We need 72 small bearings a year for the hand-worked lift of a vacuum chamber's lid. They work outside the vacuum but in a clean room, so no oil or grease.

Each sits in an 8 mm thick aluminium arm. From the face next to its neighbour, the arm has a 10 H7 hole 5.3 deep, then a 13 mm recess for the screw's head. The pivot is a shoulder screw, 7.98 in diameter and 8 long under the head, standing on that neighbour's face; the arm runs 2.35 away from it. The bearing must also keep arm and neighbour from rubbing.

It swings 74°, a few times an hour. If somebody pulls hard on a jammed lid, one bearing can see 1.7 kN.

A dry, clean, slow pivot with a rare heavy load suits plain PEEK, turned from rod; 72 a year would not pay for a mould.

The sleeve is 10.08 in diameter and 5.3 long, so it presses into the 10 mm hole and ends level with the recess. A 0.3 chamfer starts it straight. The bore is turned to 8.2 and closes by about 0.1 on pressing, which leaves roughly 0.12 of play on the 7.98 shoulder.

A flange 15 x 2 fills most of the 2.35 gap and takes any side rub. The bore runs through flange and sleeve, 7.3 in all. That leaves 0.7 end play on the 8 mm shoulder, so tightening the screw cannot pinch the bush. Only the 5.3 sleeve has the arm's metal behind it, so at 1.7 kN the mean pressure is 1700/(8 x 5.3) = 40 MPa. That is about a third of PEEK's compressive strength, still modest in a brief overload.

The part in CadQuery (millimetres):

```python
"""Pivot bush."""

import cadquery as cq

LEAD_IN = 0.3
PLASTIC_PRESS = 0.08
PIVOT_BUSH = dict(seat=10, bore=8.2)  # the bore closes by 0.1 as the bush is pressed in
BUSH_L, BUSH_FLANGE, BUSH_FLANGE_T = 5.3, 15, 2

bush = (
    cq.Workplane("XY")
    .circle((PIVOT_BUSH["seat"] + PLASTIC_PRESS) / 2)
    .extrude(-BUSH_L)
    .faces("<Z")
    .edges()
    .chamfer(LEAD_IN)
    .faces(">Z")
    .workplane()
    .circle(BUSH_FLANGE / 2)
    .extrude(BUSH_FLANGE_T)
    .faces(">Z")
    .workplane()
    .hole(PIVOT_BUSH["bore"])
)

result = bush
```
